This member closes the top of a cabinet's double-door opening. It holds both upper hinge pins and the two safety switches that watch the doors.

Datum: left end, front face, underside.
- Spans 987 mm between two steel uprights; a centre post meets it from below at x 595.5 to 615.5
- Hinge pins, 8 mm shoulders 25 mm long, come from above at x 21 and 966, y 10.5
- Switches at x 510 and 700, y 12.5: M12 x 1 bodies, 55 mm long, pointing down, each with one lock nut on top
- The doors' top edges run 3 mm below
- Each pin takes 25 N sideways from its door
- 300 a year, for use indoors

A 40 x 20 x 2 tube in S235, laid flat, does this job as sawn and drilled stock. Lying flat, it gives each hinge pin two walls, 20 mm apart over their outer faces. The pin is held at two heights and can't tilt as it could in a single sheet.

The pin holes are 8.2 mm, which leaves 0.2 mm for turning. The switch holes are tapped M12 x 1 through both walls, so each switch screws to its height and the single nut locks it. The 40 mm depth leaves metal all round both rows of holes.

The tube is cut to 987 mm to butt between the uprights. With the centre post under it, its longest free span is 595.5 mm, and 25 N hardly loads it. All threads and pin holes are masked before painting.

The model, in CadQuery:

```python
"""Door head."""

import cadquery as cq

SHEET = 1.5
GAP = 3
TUBE, SLIM, WALL = 40, 20, 2  # frame tube 40 x 20 x 2
DOOR_X = ((373, 974), (977, 1354))
PIVOT_IN, PIVOT_Y, PIVOT_HOLE = 18, 12, 8.2
DOOR_PIVOT_X = (DOOR_X[0][0] + PIVOT_IN, DOOR_X[1][1] - PIVOT_IN)
JAMB_X = (DOOR_X[0][0] - GAP - SLIM, DOOR_X[1][1] + GAP)
DOOR_SWITCH_X = (880, 1070)
DOOR_SWITCH_Y = 14

length = JAMB_X[1] - JAMB_X[0] - SLIM

bore = (
    cq.Workplane("XY")
    .box(length, TUBE - 2 * WALL, SLIM - 2 * WALL, centered=False)
    .edges("|X")
    .fillet(1)
    .translate((0, WALL, WALL))
)

result = (
    cq.Workplane("XY")
    .box(length, TUBE, SLIM, centered=False)
    .edges("|X")
    .fillet(WALL + 1)
    .cut(bore)
    .copyWorkplane(cq.Workplane("XY"))
    .pushPoints([(x - JAMB_X[0] - SLIM, PIVOT_Y - SHEET) for x in DOOR_PIVOT_X])
    .circle(PIVOT_HOLE / 2)
    .cutBlind(SLIM)
    .copyWorkplane(cq.Workplane("XY"))
    .pushPoints([(x - JAMB_X[0] - SLIM, DOOR_SWITCH_Y - SHEET) for x in DOOR_SWITCH_X])
    .circle(12 / 2)
    .cutBlind(SLIM)
)
```
